- Floor member of a robot arm; carries the swivelling turret and takes in the cables. Origin: swivel axis at floor level, x forward, mm.
- Pedestal: M16 studs on a 260 square; pins Ø16 at (100, 132) and (−100, −132), Ø12 at (132, −100).
- Swivel reducer: Ø133 case, Ø159 flange seated at z = 109, sixteen M6 on Ø146; its end hangs to z = 88.
- Turret: Ø344 disc, underside at z = 180; its stop pin at R150 reaches down to z = 168.
- Stop behind the axis: slide 60 long and 37.6 wide, centred on x = −165, between two 30 × 30 × 60 bumpers, under a 12 mm lid. It passes on 18 kN.
- Connector plate 276 × 124, seated at x = −248, eight M5.
- Two conduits, up to Ø22, loop at R123.
- 1,029 N m overturning, 880 N m twisting; coolant gets in.
- 400 a year.

This part never moves, so weight costs little, and grey iron gives a stiff seat. With its hollow shape and 400 a year, I cast it in sand and mill it from below, above and behind.

A central column, 168 mm across, carries the reducer's Ø159 flange. The drum round it has a 9 mm wall and an inner radius of 140 mm, so the conduits get a 56 mm wide ring to roll in. An 18 mm cove at the column's foot lets them glide. The drum opens backward into a box that ends at the connector plate.

The foot is 300 mm square and 20 mm thick. A block cast behind the drum holds the stop. Its pocket is 179.2 mm long for 180 mm of slide and bumpers, so they sit without rattle. Six drain holes lead to grooves under the foot, which run out at the back.

The part in CadQuery (millimetres):

```python
"""Base."""

from math import atan2, cos, degrees, hypot, radians, sin, tan
import cadquery as cq

STOCK, DRAFT, LEAD_IN = 2.5, 1.2, 0.5
LEAN = tan(radians(DRAFT))
SMALL_BLEND = 3
PITCH = {3: 0.5, 4: 0.7, 5: 0.8, 6: 1, 8: 1.25, 10: 1.5}
CLEARANCE = {3: 3.4, 4: 4.5, 5: 5.5, 6: 6.6, 8: 9, 10: 11}
ABOVE = 0.5  # how far the cutters start above a face


def level(z):
    return cq.Plane((0, 0, z), (1, 0, 0), (0, 0, 1))


def below(z):
    """A level seen from underneath."""
    return cq.Plane((0, 0, z), (1, 0, 0), (0, 0, -1))


def across(x):
    """Drawn in y and z, looking forward."""
    return cq.Plane((x, 0, 0), (0, 1, 0), (1, 0, 0))


def rearward(x, y, z):
    return cq.Plane((x, y, z), (0, 1, 0), (-1, 0, 0))


def polar(r, angle):
    return r * cos(radians(angle)), r * sin(radians(angle))


def circle(d, count, start=0):
    return [polar(d / 2, start + 360 * k / count) for k in range(count)]


def grid(us, vs):
    return [(u, v) for u in us for v in vs]


def rect(u0, u1, v0, v1, r=0):
    return [(u0, v0, r), (u1, v0, r), (u1, v1, r), (u0, v1, r)]


def blend(r):
    """The section of a fillet between a floor along -u and a wall along +v."""
    return [(1, -1), (1, 1.5 * r), (-0.5, 0.5, r), (-1.5 * r, -1)]


CENTRE = [(0, 0)]

# the RV-42 reducer
RV_LENGTH, RV_BODY, RV_FLANGE_TO, RV_CASE_BOLTS, RV_CASE_SCREW = 65, 133, 44, 146, 6
CASE_SCREWS = 16
GREASE_ROOM = 3
CASE_DEPTH = RV_LENGTH - RV_FLANGE_TO + GREASE_ROOM
CARRIER_AT = 45
ZERO_PIN = 4
SWIVEL_ZERO = polar(167.5, 110)

BRACKET_T = 3
BRACKET_SPOTS = [(14, 0), (25, 0)]
FOOT, FOOT_T, FOOT_R, FOOT_HOLES, FOOT_HOLE_D = 300, 20, 15, 260, 18
PAD_W, PAD_OUT = 60, 153
FOOT_PINS, FOOT_PIN_SINK, ANCHOR_SPOTS = (100, 132), (26, 3), grid(*[(-FOOT_HOLES / 2, FOOT_HOLES / 2)] * 2)
DRAIN_SPOTS, DRAIN_POCKET, DRAIN_GROOVE = circle(220, 6, 30), 30, 14
BOX_DRAIN_SPOTS, BOX_DRAIN_D = grid((-222,), (-110, 110)), 8
DRUM_R, DRUM_IN, FLOOR_T = 149, 140, 14
RIM_R, RIM_FROM, RIM_TOP = 172, 158, 178
TRACK_R, TRACK_Z = 164, 166  # the stop pin runs in this track
SWIVEL_BUMPER, BUMPER_PRELOAD = (30, 30, 60), 0.4
STOP_BACK, STOP_FRONT, STOP_FLOOR, STOP_FLOOR_T, STOP_CORNER = -184, -146, 126, 7, 7.5
SLIDE_L = 60
STOP_HALF = SLIDE_L / 2 + SWIVEL_BUMPER[2] - BUMPER_PRELOAD
STOP_LID_BACK, STOP_LID_HALF, STOP_LID_GAP, STOP_LID_SPOTS = -206, 102, 0.5, grid((-193,), (-75, -25, 25, 75))
BOX_BACK, BOX_HALF, BOX_FROM, BOX_TOP, NECK_HALF = -248, 143, 5, 136, 112
NECK_BACK, NECK_FRONT = -147, -90
BOX_PLAN = [(NECK_FRONT, -NECK_HALF), (NECK_FRONT, NECK_HALF), (NECK_BACK, NECK_HALF, 8), (-168, BOX_HALF + 1, 18), (BOX_BACK - 12, BOX_HALF + 1),
            (BOX_BACK - 12, -BOX_HALF - 1), (-168, -BOX_HALF - 1, 18), (NECK_BACK, -NECK_HALF, 8)]
NECK_COVE = [(-112, 111), (-98.5, 111.5, 22), (-88, 119.5), (-88, 111)]  # where the box's neck meets the drum
BOX_ROOM = [(-85, -102), (-85, 102), (-153, 102, 10), (-174, 133, 10), (BOX_BACK + 14, 133, 6), (BOX_BACK + 14, -133, 6), (-174, -133, 10), (-153, -102, 10)]
BOX_WINDOW = rect(-118, 118, 22, 116, 8)
DISC_TOP = 198
COLUMN_R, COLUMN_IN, COLUMN_TOP = 84, 68, DISC_TOP - CARRIER_AT - RV_FLANGE_TO
COLUMN_COVE = 18  # the conduits glide on it
LOOP_R, CONDUIT_BORES, CONDUIT_WALL = 123, (16, 14), 3  # each loom loops round its own side of the column, in a corrugated conduit of high-flex polyurethane
BASE_TIE_ANGLE = 140
LOOP_BRACKET_R = LOOP_R + CONDUIT_BORES[0] / 2 + CONDUIT_WALL + BRACKET_T
BASE_BRACKETS = [cq.Plane((*polar(LOOP_BRACKET_R, a), FLOOR_T), (*polar(-1, a), 0), (0, 0, 1)) for a in (-BASE_TIE_ANGLE, BASE_TIE_ANGLE)]
PANEL_SEAT = cq.Plane((BOX_BACK, 0, 0), (0, -1, 0), (-1, 0, 0))  # seen from behind
PANEL_SPOTS = grid((-128, 128), (25, 115)) + grid((-45, 45), (15, 124))
BASE_INLET = rearward(-COLUMN_R, 0, COLUMN_TOP - 19)  # piped to a nipple on the connector plate
BASE_EARTH = rearward(-COLUMN_R, 0, 40)


def outline(plane, corners):
    """A polygon; a third number rounds that corner."""
    points = [cq.Vector(c[0], c[1]) for c in corners]
    path = cq.Workplane(plane)
    for k, (_, _, *radius) in enumerate(corners):
        corner = first = points[k]
        rounded = any(radius)
        if rounded:
            r = radius[0]
            back = (points[k - 1] - corner).normalized()
            ahead = (points[(k + 1) % len(points)] - corner).normalized()
            half = back.getAngle(ahead) / 2
            first = corner + back * (r / tan(half))
            last = corner + ahead * (r / tan(half))
            middle = corner + (back + ahead).normalized() * (r / sin(half) - r)
        path = path.lineTo(first.x, first.y) if k else path.moveTo(first.x, first.y)
        if rounded:
            path = path.threePointArc(middle, last)
    return path.close()


def boss(z, corners, height, edge=0, draft=DRAFT):
    """A drafted extrusion with a rounded top edge."""
    lump = outline(level(z), corners).extrude(height, taper=draft)
    return lump.faces(">Z").edges().fillet(edge) if edge else lump


def spin(profile):
    """Revolves a profile of (radius, height) about the z axis."""
    return outline(cq.Plane((0, 0, 0), (1, 0, 0), (0, -1, 0)), profile).revolve(360, (0, 0), (0, 1))


def disc(z, r, height):
    return cq.Workplane(level(z)).circle(r).extrude(height)


def bored(plane, spots, wall):
    """Cutters with the given wall, one at each spot."""
    tool = spin([(0, wall[0][1]), *wall]).val()
    return cq.Workplane(plane).pushPoints(spots).eachpoint(lambda loc: tool.moved(loc), True)


def drilled(plane, spots, d, depth):
    return bored(plane, spots, [(d / 2, ABOVE), (d / 2, -depth), (0, -depth - 0.3 * d)])


def piloted(plane, spots, d, depth, pilot, pilot_depth):
    return bored(plane, spots, [(d / 2, ABOVE), (d / 2, -depth), (pilot / 2, -depth), (pilot / 2, -pilot_depth), (0, -pilot_depth - 0.3 * pilot)])


def reamed(plane, spots, d, depth):
    return piloted(plane, spots, d, depth, d - 0.25, depth + 1)


def tapped(plane, spots, d, depth):
    return piloted(plane, spots, d, depth, d - PITCH[d], depth + 3 * PITCH[d])


def base_casting():
    half, under = FOOT / 2, STOP_FLOOR - STOP_FLOOR_T
    stop_block = boss(under, rect(STOP_LID_BACK - 1, -COLUMN_R, -STOP_LID_HALF - 1, STOP_LID_HALF + 1, 10), TRACK_Z + STOCK - under)
    stop_block = stop_block.cut(disc(under, DRUM_IN, DISC_TOP - under))

    # the foot
    base = spin([(0, FOOT_T - 4), (DRUM_R + 8, FOOT_T - 4), (DRUM_R + 8, FOOT_T - 0.5), (DRUM_R, FOOT_T + 1, 6), (DRUM_R, FOOT_T + 12), (0, FOOT_T + 12)])
    base = base.intersect(outline(level(0), rect(0.5 - half, half - 0.5, 0.5 - half, half - 0.5)).extrude(2 * FOOT_T))
    for plan in (rect(-half, half, -half, half, FOOT_R), rect(-PAD_W / 2, PAD_W / 2, -PAD_OUT, PAD_OUT, 3), rect(0, PAD_OUT, -PAD_W / 2, PAD_W / 2, 3)):
        base = base.union(boss(-STOCK, plan, FOOT_T + STOCK, 2, 0))

    # the drum and the box behind it
    base = (
        base
        .union(spin([(0, FOOT_T + 12), (DRUM_R, FOOT_T + 12), (DRUM_R, RIM_FROM, 5), (RIM_R, RIM_FROM, 2), (RIM_R - 0.5, RIM_TOP + STOCK), (0, RIM_TOP + STOCK)]))
        .union(boss(BOX_FROM, BOX_PLAN, BOX_TOP - BOX_FROM, 5))
        .union(boss(BOX_FROM, rect(-180, -120, -BOX_HALF - 3, BOX_HALF + 3, 8), FOOT_T - BOX_FROM, 2))
        .union(boss(BOX_TOP - 8, rect(-146, -60, 2.5 - NECK_HALF, NECK_HALF - 2.5, 20), RIM_FROM - BOX_TOP + 12, 3))
    )
    wall = NECK_HALF - (FOOT_T - BOX_FROM) * LEAN
    for way in (1, -1):
        section = [(way * (wall - u), FOOT_T + v, *r) for u, v, *r in blend(SMALL_BLEND)]
        base = base.union(outline(across(NECK_BACK - 4), section).extrude(NECK_FRONT - NECK_BACK))
        cove = outline(level(FOOT_T - 1), [(x, way * y, *r) for x, y, *r in NECK_COVE]).val()
        rise = cq.Vector(-1.1 * LEAN, -way * LEAN, 1).normalized() * (RIM_FROM - FOOT_T + 2)
        base = base.union(cq.Workplane(obj=cq.Solid.extrudeLinear(cq.Face.makeFromWires(cove), rise)))
    base = base.cut(cq.Workplane(across(BOX_BACK - STOCK)).rect(400, 400).extrude(-20))

    # the room for the harness, round the column and out through the box
    base = (
        base
        .cut(spin([(COLUMN_R, FLOOR_T, COLUMN_COVE), (DRUM_IN, FLOOR_T, 5), (DRUM_IN, DISC_TOP), (0, DISC_TOP), (0, COLUMN_TOP + STOCK), (COLUMN_R, COLUMN_TOP + STOCK)]))
        .cut(outline(level(FLOOR_T), BOX_ROOM).extrude(BOX_TOP - 9 - FLOOR_T))
        .cut(outline(PANEL_SEAT, BOX_WINDOW).extrude(16, both=True))
    )

    # the track, and behind it the block that holds the swivel's stop
    pocket = rect(STOP_BACK + STOCK, STOP_FRONT - STOCK, STOCK - STOP_HALF, STOP_HALF - STOCK, STOP_CORNER - STOCK)
    base = (
        base
        .union(stop_block)
        .cut(disc(TRACK_Z + STOCK, TRACK_R - STOCK, DISC_TOP - TRACK_Z))
        .cut(outline(level(TRACK_Z + STOCK), rect(STOP_LID_BACK, 0, STOCK - STOP_LID_HALF, STOP_LID_HALF - STOCK)).extrude(DISC_TOP - TRACK_Z))
        .cut(outline(level(TRACK_Z + STOCK), pocket).extrude(STOP_FLOOR - TRACK_Z, taper=DRAFT))
    )

    # the hollow column and the drains under the floor
    roof = COLUMN_TOP - CASE_DEPTH - 10
    base = base.cut(spin([(0, -2 * STOCK), (COLUMN_IN + 3, -2 * STOCK), (COLUMN_IN, roof, 8), (0, roof)]))
    base = base.cut(cq.Workplane(level(-STOCK)).pushPoints(DRAIN_SPOTS).circle(DRAIN_POCKET / 2).extrude(BOX_FROM + STOCK, taper=15))
    grooves = [(spot, (0, 0)) for spot in DRAIN_SPOTS] + [((x, y), (-PAD_OUT, y)) for x, y in sorted(DRAIN_SPOTS)[:2]]
    for (x0, y0), (x1, y1) in grooves:
        groove = (
            cq.Workplane(level(-STOCK))
            .moveTo((x0 + x1) / 2, (y0 + y1) / 2)
            .slot2D(hypot(x1 - x0, y1 - y0) + DRAIN_GROOVE, DRAIN_GROOVE, degrees(atan2(y1 - y0, x1 - x0)))
            .extrude(BOX_FROM + STOCK, taper=15)
        )
        base = base.cut(groove)
    pin_sink = (
        cq.Workplane(level(FOOT_T))
        .pushPoints([(-FOOT_PINS[0], -FOOT_PINS[1])])
        .circle(FOOT_PIN_SINK[0] / 2)
        .extrude(FOOT_PIN_SINK[1], both=True, taper=15)
    )
    return base.cut(pin_sink).cut(disc(COLUMN_TOP + STOCK - CASE_DEPTH, RV_BODY / 2 - STOCK, CASE_DEPTH + 2 * STOCK))


base = base_casting()

# drain holes
for spots, d in ((DRAIN_SPOTS, CLEARANCE[5]), (BOX_DRAIN_SPOTS, BOX_DRAIN_D)):
    base = base.cut(drilled(below(BOX_FROM), spots, d, FLOOR_T - BOX_FROM + 1))

# underside, anchor holes and floor pins
base = (
    base
    .cut(outline(level(0), rect(-PAD_OUT - 2, PAD_OUT + 2, -PAD_OUT - 2, PAD_OUT + 2)).extrude(-STOCK - ABOVE))
    .cut(drilled(below(0), ANCHOR_SPOTS, FOOT_HOLE_D, FOOT_T + 1))
    .cut(reamed(below(0), [(s * FOOT_PINS[0], -s * FOOT_PINS[1]) for s in (1, -1)], 16, FOOT_T + 1))
    .cut(reamed(below(0), [(FOOT_PINS[1], FOOT_PINS[0])], 12, FOOT_T + 1))
)

# rim, track, stop lid seat, stop pocket and zero hole
lid_seat = rect(STOP_LID_BACK - 12, -110, -STOP_LID_HALF - STOP_LID_GAP, STOP_LID_HALF + STOP_LID_GAP, 10)
stop_pocket = rect(STOP_BACK, STOP_FRONT, -STOP_HALF, STOP_HALF, STOP_CORNER)
base = (
    base
    .cut(disc(RIM_TOP, RIM_R + 2, STOCK + ABOVE))
    .cut(disc(TRACK_Z, TRACK_R, RIM_TOP - TRACK_Z + ABOVE))
    .cut(outline(level(TRACK_Z), lid_seat).extrude(RIM_TOP - TRACK_Z + ABOVE))
    .cut(outline(level(STOP_FLOOR), stop_pocket).extrude(TRACK_Z - STOP_FLOOR + ABOVE))
    .cut(tapped(level(TRACK_Z), STOP_LID_SPOTS, 8, 20))
    .cut(reamed(level(RIM_TOP), [SWIVEL_ZERO], ZERO_PIN, 8))
)

# column top, with the cup that takes the reducer's case
case_r = RV_BODY / 2
base = (
    base
    .cut(disc(COLUMN_TOP, COLUMN_R + 2, STOCK + ABOVE))
    .cut(bored(level(COLUMN_TOP), CENTRE, [(case_r + LEAD_IN, 0), (case_r, -LEAD_IN), (case_r, -CASE_DEPTH), (0, -CASE_DEPTH)]))
    .cut(tapped(level(COLUMN_TOP), circle(RV_CASE_BOLTS, CASE_SCREWS, 180 / CASE_SCREWS), RV_CASE_SCREW, 2.5 * RV_CASE_SCREW))
)

# plate face and its screws
base = (
    base
    .cut(outline(PANEL_SEAT, rect(-BOX_HALF - 3, BOX_HALF + 3, -4, BOX_TOP + 2)).extrude(STOCK + ABOVE))
    .cut(tapped(PANEL_SEAT, PANEL_SPOTS, 5, 9))
)

# bracket screws, grease inlet and earth screw
for face in BASE_BRACKETS:
    base = base.cut(tapped(face, BRACKET_SPOTS, 4, 9))
base = base.cut(tapped(BASE_INLET, CENTRE, 6, 16)).cut(tapped(BASE_EARTH, CENTRE, 5, 8))

result = base
```
